Four of these stack at 11.5 mm pitch along a rotary switch's shaft; each has places for two contacts, at ±Y. Datum (sizes in mm): shaft axis, front face; contents centre 7.4 behind.

- Cam: 18 disc, 9.2 journals; may push forward with 50 N.
- Followers: 2.5 wide, 10.1 axially, Y 6.4 to 17.2.
- Bridges: 16.8 long, Y up to 15.9.
- Springs: 5 across, 5 N, seated at 18.3.
- Four 8 x 1 strips. Inner legs: Y 10.1 to 11.1, X from 3.2, 0.4 rivet heads beneath at X 5.8, 1.8 x 1.1 edge notches at X 9.1. Terminal legs: 15.4 out, 28° off X, feet 3.6 below the M3.5 screws.
- Loads: 50 N wire pull along the terminal leg toward Y; 0.8 N m screw torque.
- Earthed M3 tie screws, X ±15.3: 6.3 creepage. Nests in the housing ahead: 5.2 wide, 4.8 deep.
- 380 V arcs; 400,000 a year.

Each layer must guide its followers and keep live strips away from earthed screws. I injection mould it in PA6-GF30 V0, flame retardant round the arc. All walls stand rearward from one floor, so the next piece closes them and the mould needs no slides.

The floor is 3.3 mm thick. Followers run in 1.1 mm grooves in both its faces, which leaves 1.1 mm between them. At the sides the floor reaches 41 mm across, as a barrier between terminals.

Round each tie screw a collar, 5 mm across and 4.5 mm long, nests in the piece ahead. A strip's foot ends 1.1 mm from the nest, and the collar's end is 0.8 mm wide: 1.1 + 4.5 + 0.8 = 6.4 mm of creepage.

The wire's pull has an inward part of 50 N x sin 28° = 23 N. A lug in the strip's notch takes it: 23 N / (1.4 x 2 mm) = 8 MPa.

CAD program (build123d, mm):

```python
"""Deck. The floor's front is z = 0; the walls stand toward the rear, where the next deck closes them in."""

from math import cos, radians, sin, tan
from build123d import *

DRAFT = 0.7
GUIDE_DRAFT = 0.5
RUN = 0.3
PLAY = 0.2
SLIP = 0.1
ROUND = 0.4  # moulded corners
JOURNAL_D = 9.2
BEARING_D = JOURNAL_D + RUN
SEAT_DEPTH, RAMP_L, RAMP_H = 0.7, 1.2, 0.3  # the outer seat of every spring
TIE_X = 15.3
TIE_HOLE = 3.3
COLLAR_D, COLLAR_L = 5, 4.5
NEST_D, NEST_L = COLLAR_D + PLAY, COLLAR_L + RUN
DECK_PITCH = 11.5
DECK_D = 39
FLOOR = 3.3
ROOM = DECK_PITCH - FLOOR
BARRIER_D, BARRIER_TOP, ROOF_HALF, ROOF_BEVEL, PILLAR_HALF = 41, 16.7, 10.7, 0.5, 2.4
CELL_IN, CELL_OUT, CELL_DEPTH, CELL_RIB, CELL_RIBS = 16.2, 19.3, 2.2, 1, (24, 38, 49)  # cells in the barriers, and the angles of their ribs
ROOF_T, SIDE_T, RIB_T, PILLAR_IN, SHELF_W = 1.2, 1.3, 1.1, 11.7, 1.6
GUIDE_FROM, GUIDE_TO, GUIDE_DEPTH = 6.1, 17.5, 1.1  # grooves in both faces of a floor, in which the followers run
CORE_IN, CORE_OUT, CORE_FROM = 7.8, 11.6, 5.4
ROOF_Y = DECK_D / 2 - ROOF_T
TERMINAL_ANGLE, TERMINAL_R, TERMINAL_HALF = 28, 15.4, 3.6
TERMINAL_THREAD = 3.5
STRIP_T = 1
STRIP_BEND = 0.8
CONTACT_Y, CONTACT_END, CONTACT_BEND = 11.1, 3.2, 90 - TERMINAL_ANGLE
CONTACT_KNEE = (CONTACT_Y - TERMINAL_R * sin(radians(TERMINAL_ANGLE))) / cos(radians(TERMINAL_ANGLE))
KNEE_X = TERMINAL_R * cos(radians(TERMINAL_ANGLE)) - CONTACT_KNEE * sin(radians(TERMINAL_ANGLE))
KNEE_SETBACK = (STRIP_BEND + STRIP_T) * tan(radians(CONTACT_BEND / 2))
LOCK_X = 9.1
LOCK_W = 1.4
LOCK_H = 1
TIP_X = 5.8
TIP_SET_D = 3.6
TIP_SET_H = 0.4
CONTACT_SPRING_D = 5
CAM_R = 9
FOLLOWER_T = 2.5
TIES = [(TIE_X, 0), (-TIE_X, 0)]
HALF_TURNS = [Rot(Z=0), Rot(Z=180)]
ABOVE = (Align.CENTER, Align.MIN)


def on_terminal(out, along):
    """A point of a deck: out along the terminal screw, and along the terminal's face."""
    return tuple(Vector(out, along).rotate(Axis.Z, TERMINAL_ANGLE))[:2]


def drafted(sketch, height, angle=DRAFT):
    """A level sketch extruded up or down, its sides leaning in."""
    prisms = [Solid.extrude(face, (0, 0, height)) for face in sketch.faces()]
    foot = Plane(sketch.faces()[0].center(), z_dir=(0, 0, height))
    return [prism.draft([f for f in prism.faces() if abs(f.normal_at().Z) < 0.5], foot, angle) for prism in prisms]


def pin(d, z, height, angle=DRAFT):
    """A drafted round that is d across at z."""
    return Solid.make_cone(d / 2, d / 2 - abs(height) * tan(radians(angle)), abs(height), Plane((0, 0, z), z_dir=(0, 0, height)))


def spring_seat(d, pad, reach):
    """The seat of a spring that stands along Y. It is open to the rear, where the squeezed spring is slid in up a ramp."""
    with BuildPart() as seat:
        with BuildSketch(Plane.YZ):
            front = pad - SEAT_DEPTH - RUN
            Polygon((front, d), (front, -reach), (pad + RAMP_H, -reach), (pad, RAMP_L - reach), (pad, d), align=None)
        extrude(amount=d, both=True)
        with BuildSketch(Plane.XZ):
            with Locations((0, -reach / 2)):
                SlotCenterToCenter(reach, d + PLAY, rotation=90)
        extrude(amount=-DECK_D, mode=Mode.INTERSECT)
    return seat.part


def guide_grooves(face, depth):
    """For the upper and the lower follower."""
    with BuildSketch(Plane.XY.offset(face)) as grooves:
        with GridLocations(0, GUIDE_FROM + GUIDE_TO, 1, 2):
            Rectangle(FOLLOWER_T + PLAY, GUIDE_TO - GUIDE_FROM)
    return drafted(grooves.sketch, depth, GUIDE_DRAFT)


under, behind, foot = CONTACT_Y - STRIP_T, TERMINAL_R - STRIP_T - SLIP, TERMINAL_HALF + PLAY
screw_room = (TERMINAL_THREAD + STRIP_T) / 2 + PLAY
with BuildSketch() as floor:  # stands out at the sides as a barrier between the terminals
    Circle(BARRIER_D / 2)
    Rectangle(BARRIER_D, 2 * BARRIER_TOP, mode=Mode.INTERSECT)
    Circle(DECK_D / 2 - ROOF_T / 2)
with BuildSketch() as roofs:
    with Locations((0, CONTACT_Y + PLAY)):
        Rectangle(2 * ROOF_HALF, DECK_D, align=ABOVE)
    Circle(DECK_D / 2, mode=Mode.INTERSECT)
    chamfer(roofs.vertices().group_by(Axis.Y)[-1], ROOF_BEVEL)
    with BuildSketch(mode=Mode.SUBTRACT) as chamber:  # the arc chamber, with a pad for the spring
        Circle(ROOF_Y)
        Rectangle(2 * (ROOF_HALF - SIDE_T), DECK_D, mode=Mode.INTERSECT)
        with Locations((0, ROOF_Y - SEAT_DEPTH)):
            Rectangle(CONTACT_SPRING_D + 2 * RIB_T, DECK_D, align=ABOVE, mode=Mode.SUBTRACT)
        by_x = chamber.vertices().group_by(Axis.X)
        fillet(by_x[0] + by_x[-1], ROUND)
    mirror(about=Plane.XZ)
with BuildSketch() as pillars:  # carry the tie screws, and the foot of each fixed contact in a notch
    edge = [(PILLAR_IN, on_terminal(PILLAR_IN, -screw_room)[1]), on_terminal(behind, -screw_room), on_terminal(behind, -foot),
            on_terminal(TERMINAL_R, -foot), (DECK_D / 2, PILLAR_HALF)]
    Polygon(*edge[::-1], *[(x, -y) for x, y in edge], align=None)
    Circle(DECK_D / 2, mode=Mode.INTERSECT)
    by_x = pillars.vertices().group_by(Axis.X)
    fillet(by_x[0] + by_x[-1], ROUND)
    mirror(about=Plane.YZ)
with BuildSketch() as shelves:  # carry the fixed contacts, with a pit for each rivet
    heel, rib, end = on_terminal(behind - SHELF_W, screw_room), FOLLOWER_T / 2 + PLAY, CONTACT_END - PLAY
    pit, half = under - TIP_SET_H - PLAY, TIP_SET_D / 2 + PLAY
    Polygon((rib, heel[1]), heel, on_terminal(behind, screw_room), on_terminal(behind, CONTACT_KNEE - KNEE_SETBACK),
            (KNEE_X - KNEE_SETBACK - PLAY, under), (TIP_X + half, under), (TIP_X + half, pit), (TIP_X - half, pit), (TIP_X - half, under),
            (end, under), (end, CONTACT_Y), (rib, CONTACT_Y), align=None)
    Circle(CAM_R + RUN, mode=Mode.SUBTRACT)
    mirror(about=Plane.YZ)
    mirror(about=Plane.XZ)
with BuildSketch(Plane.XY.offset(-FLOOR)) as lugs:  # from shelf to roof; each locks a fixed contact
    with GridLocations(2 * LOCK_X, 2 * CONTACT_Y - STRIP_T, 2, 2):
        Rectangle(LOCK_W, 2 * STRIP_T)
with BuildSketch() as cells:
    Circle(CELL_OUT)
    Circle(CELL_IN, mode=Mode.SUBTRACT)
    with Locations((ROOF_HALF, PILLAR_HALF + 1.5 * CELL_RIB)):
        Rectangle(CELL_OUT, CELL_OUT, align=Align.MIN, mode=Mode.INTERSECT)
    for angle in CELL_RIBS:
        Rectangle(BARRIER_D, CELL_RIB, rotation=angle, mode=Mode.SUBTRACT)
    fillet(cells.vertices(), ROUND / 2)
    mirror(about=Plane.YZ)
    mirror(about=Plane.XZ)
with BuildSketch() as coring:
    Circle(CORE_OUT)
    Circle(CORE_IN, mode=Mode.SUBTRACT)
    Rectangle(2 * CORE_FROM, DECK_D, mode=Mode.SUBTRACT)
    fillet(coring.vertices(), ROUND)
seat = Pos(Z=-FLOOR - ROOM / 2) * spring_seat(CONTACT_SPRING_D, ROOF_Y, ROOM / 2)
with BuildPart() as deck:
    add(drafted(floor.sketch, -FLOOR))
    for walls in (roofs, pillars, shelves):
        add(drafted(walls.sketch, -DECK_PITCH, GUIDE_DRAFT))
    add(drafted(lugs.sketch, -LOCK_H, GUIDE_DRAFT))
    for pockets in (cells, coring):
        add(drafted(pockets.sketch, -CELL_DEPTH), mode=Mode.SUBTRACT)
    add(guide_grooves(0, -GUIDE_DEPTH) + guide_grooves(-FLOOR, GUIDE_DEPTH), mode=Mode.SUBTRACT)
    with Locations(HALF_TURNS):
        add(seat, mode=Mode.SUBTRACT)
    Hole(BEARING_D / 2)
    with Locations(TIES):
        add(pin(COLLAR_D, 0, COLLAR_L))
        add([pin(TIE_HOLE, COLLAR_L, -COLLAR_L - DECK_PITCH, -GUIDE_DRAFT), pin(NEST_D, -DECK_PITCH, NEST_L)], mode=Mode.SUBTRACT)

result = deck.part
```
